- Visible half of a toy robot's upper arm, the same for left and right.
- Datum: the shoulder's axis, and the joint plane with the inner half.
- Inner half: a hollow peg, at least 8.8 mm inside, runs inward along the axis. Its 2 mm end wall begins 25 mm in. A 2.6 x 12 mm tapping screw comes through it, with 4 mm of its length taken up by hub and wall. A second screw comes 27 mm below the axis, its seat ending 2 mm in.
- A trim disc, 22.8 mm across with a 3.9 mm peg, is cemented to the outer face, tilted up by 9 degrees.
- Elbow, 42 mm below: a pivot with a 6 mm seat from 1 to 3 mm outside the plane for a rubber ring of 1.5 mm cord, and 8.1 mm beyond. The ring must hold the forearm's pose.
- The forearm swings 60 degrees round this arm, through an opening 20.1 mm wide.
- A child may pull the arm with 90 N. 200,000 a year.

No screw should show on this side, so both come from within, and the long one does two jobs. A 5.5 mm post runs down the inner half's peg and stops 0.2 mm short of its end wall. The shoulder screw bites 7.8 mm into it and draws hub, peg and this half together. Toward its root the post thickens to about 7 mm.

The post is cored from outside by a 4 mm hole, which avoids a sink mark and takes the trim disc's peg. A second post, 27 mm lower, closes the arm above the elbow.

The knuckle's bore is 8.4 mm and stays straight for the first 3 mm. There the rubber ring has (8.4 - 6) / 2 = 1.2 mm, a squeeze of 20%, and draft would vary it.

The arm's tube is 19.6 mm across, which leaves 0.25 mm on each side in the forearm's opening. It is an ABS moulding with 1.5 mm walls, 2.3 mm where the raised armour covers the shoulder, and a lip 1 mm high that laps into the other half.

The model, in CadQuery:

```python
"""Upper arm outer. Its long post takes the shoulder screw; the post's core hole takes the disc's peg."""

import math
import cadquery as cq

WALL = 1.5
LAP, LIP, REBATE = 1, 0.8, 0.7  # lapped seams: the lip's height, and how far under the skin lip and rebate begin
PLAY = 0.2
DRAFT = 0.7  # on posts, ribs and hidden walls
SCREW = dict(pilot=2.1, post=5.5, grip=10)  # 2.6 mm tapping screws, in the shells
CORD_SQUEEZED = 1.2
LINE_WIDE, LINE_DEEP = 0.7, 0.45
ARM_X = 57
UPPER_ARM = 42
PAULDRON_ROWS = [(-22, 11.4, 11.3, 2.1), (-18, 12, 12.4, 2.2), (-12, 12.9, 14.4, 2.5), (-5, 13.2, 16, 2.6), (2, 13.2, 16.3, 2.6), (8, 12.9, 14.8, 2.6), (12.5, 12.2, 11.8, 2.5),
                 (15.6, 10.4, 7.7, 2.4), (17.1, 7.6, 3.4, 2.3)]
DISC_X, DISC_TILT, ARMOUR = 11.3, 9, 0.8
ARMOUR_EDGE = [(-20, -7), (-5, -7.8), (-2.5, -17), (20, -16.4), (20, 25), (-20, 25)]
TUBE_R, KNUCKLE_R = 9.8, 11.3
DISC_R = 11.4
ARM_SCREW_Z = -27
HUB_X = 30
HUB_FLOOR = 2
PIVOT_SEAT = 3
FAR = 400


def sin(degrees):
    return math.sin(math.radians(degrees))


def cos(degrees):
    return math.cos(math.radians(degrees))


def tan(degrees):
    return math.tan(math.radians(degrees))


def oval(a, b, full, z):
    """A closed curve of half axes a and b: an ellipse if full is 2."""
    turns = [108 + 18 * k for k in range(20)]
    reach = [(abs(cos(t)) ** full + abs(sin(t)) ** full) ** (-1 / full) for t in turns]
    points = [cq.Vector(a * r * cos(t), b * r * sin(t), z) for t, r in zip(turns, reach)]
    return cq.Wire.assembleEdges([cq.Edge.makeSpline(points, periodic=True, parameters=list(range(21)))])


def about(plane, section):
    """A section drawn in XZ, turned about Z and placed with Z along the plane's normal."""
    solid = section.revolve(360, (0, 0, 0), (0, 1, 0)).rotate((0, 0, 0), (0, 0, 1), 101)
    return cq.Workplane(obj=solid.val().moved(plane.location))


def turned(plane, points):
    """A profile of (radius, place along the axis), closed to the axis and turned about the plane's normal."""
    return about(plane, cq.Workplane("XZ").polyline([(0, points[0][1]), *points, (0, points[-1][1])]).close())


def across(z):
    """The plane across the X axis, with its origin at height z."""
    return cq.Plane((0, 0, z), (0, 0, 1), (1, 0, 0))


def slab(start, end):
    """All that lies between two places along X."""
    return cq.Workplane("YZ", origin=(start, 0, 0)).rect(2 * FAR, 2 * FAR).extrude(end - start)


def even(rows, count):
    """Rows at even steps, on curves that pass through the given ones and never overshoot them."""
    steps = [math.hypot(b[0] - a[0], max(abs(b[1] - a[1]), abs(b[2] - a[2]))) for a, b in zip(rows, rows[1:])]
    rates = [[(v - u) / h for u, v in zip(a, b)] for a, b, h in zip(rows, rows[1:], steps)]
    slopes = [rates[0], *([2 * p * q / (p + q) if p * q > 0 else 0 for p, q in zip(a, b)] for a, b in zip(rates, rates[1:])), rates[-1]]
    run, out = [sum(steps[:k]) for k in range(len(steps) + 1)], []
    for i in range(count):
        s = i * run[-1] / (count - 1)
        k = min(sum(s > r for r in run[1:]), len(steps) - 1)
        t, h = (s - run[k]) / steps[k], steps[k]
        out.append([(1 + 2 * t) * (1 - t) ** 2 * a + t * (1 - t) ** 2 * h * p + t * t * (3 - 2 * t) * b + t * t * (t - 1) * h * q
                    for a, b, p, q in zip(rows[k], rows[k + 1], slopes[k], slopes[k + 1])])
    return out


def sunk(rows, inset):
    """The rows of the surface that lies inset under that of rows."""
    out = []
    for k, (h, a, b, full) in enumerate(rows):
        low, high = rows[max(k - 1, 0)], rows[min(k + 1, len(rows) - 1)]
        slopes = [(high[i] - low[i]) / (high[0] - low[0]) for i in (1, 2)]
        lift = inset * sum(slopes) / 2 / math.hypot(1, sum(slopes) / 2)
        out.append((h + lift, *(size + s * lift - inset * math.hypot(1, s) for size, s in zip((a, b), slopes)), full))
    return out


def post(z, d, tip, root):
    """A round post along X, of diameter d at its tip, which widens by the draft toward its root."""
    return turned(across(z), [(d / 2, tip), (d / 2 + tan(DRAFT) * (root - tip), root)])


def pilot(z, tip, deep=SCREW["grip"]):
    """The hole in which a tapping screw forms its thread, with a lead-in; it has its size 3 deep."""
    r = SCREW["pilot"] / 2
    return turned(across(z), [(r + 0.5, tip - 0.2), (r + 2.7 * tan(DRAFT), tip + 0.3), (r - (deep - 3) * tan(DRAFT), tip + deep)])


def disc_plane(inset):
    return cq.Plane((DISC_X - inset, 0, 0), (0, 1, 0), (cos(DISC_TILT), 0, sin(DISC_TILT)))


def pauldron(inset):
    rows = sunk(even(PAULDRON_ROWS, 13), inset)
    rows[0] = (PAULDRON_ROWS[0][0] + inset * 0.8, *rows[0][1:])
    top = rows[-1][0] - 0.1
    disc, r = disc_plane(inset), DISC_R + 1 - inset
    eaves = top - 20 * tan(2)
    roof = cq.Workplane("XZ").polyline([(0, top), (20, eaves), (20, 30), (-20, 30), (-20, eaves)]).close().extrude(30, both=True)
    return (
        cq.Workplane(obj=cq.Solid.makeLoft([oval(a, b, full, z) for z, a, b, full in rows]))
        .union(turned(disc, [(r, -3.5), (r - 4.5 * tan(12), 1)]))
        .cut(cq.Workplane(disc).rect(2 * FAR, 2 * FAR).extrude(30))
        .cut(roof)
    )


def upper_arm_form(inset):
    r = KNUCKLE_R - inset
    knuckle = about(across(-UPPER_ARM), cq.Workplane("XZ").moveTo(0, -r).threePointArc((r, 0), (0, r)).close())
    tube = turned(cq.Plane.XY(), [(TUBE_R - inset, -UPPER_ARM + 2), (TUBE_R - inset, -15)])
    return pauldron(inset).union(tube).union(knuckle)


lip_form = upper_arm_form(LIP)

# the outer half of the hollow form, with a lip along the seam
arm = (
    upper_arm_form(0)
    .cut(slab(-FAR, 0))
    .union(lip_form.intersect(slab(-LAP, 0.3)))
    .cut(upper_arm_form(WALL))
)

armour = (
    pauldron(-ARMOUR)
    .intersect(cq.Workplane("XZ").polyline(ARMOUR_EDGE).close().extrude(30, both=True))
    .intersect(slab(0, FAR))
    .cut(upper_arm_form(REBATE / 2))
)
arm = arm.union(armour)

# A sleeve in the knuckle takes the elbow's pivot.
bore = PIVOT_SEAT + CORD_SQUEEZED
arm = arm.union(post(-UPPER_ARM, 2 * (bore + 1.4), 0, 15).intersect(lip_form))
arm = arm.cut(turned(across(-UPPER_ARM), [(bore, -1), (bore, 3), (bore + 0.14, KNUCKLE_R - 2), (bore + 1.5, KNUCKLE_R + 0.5)]))

tip = HUB_X - ARM_X + HUB_FLOOR + PLAY
arm = (
    arm.union(lip_form.intersect(post(0, 6.6, -8, 20)))
    .union(post(0, SCREW["post"], tip, -7))
    .cut(pilot(0, tip, deep=-6 - tip))
    .cut(turned(across(0), [(1.85, -6.5), (2, 5), (2, 9), (2.15, 20)]))
    .union(post(ARM_SCREW_Z, SCREW["post"], -2, 15).intersect(lip_form))
    .cut(pilot(ARM_SCREW_Z, -2))
)

grooves = (
    cq.Workplane("XY", origin=(0, 0, -UPPER_ARM + 9))
    .pushPoints([(7.5, 5.5), (7.5, -5.5)])
    .rect(15, LINE_WIDE)
    .extrude(PAULDRON_ROWS[0][0] + UPPER_ARM - 9)
    .cut(turned(cq.Plane.XY(), [(TUBE_R - LINE_DEEP, -FAR), (TUBE_R - LINE_DEEP, 0)]))
)

result = arm.cut(grooves)
```
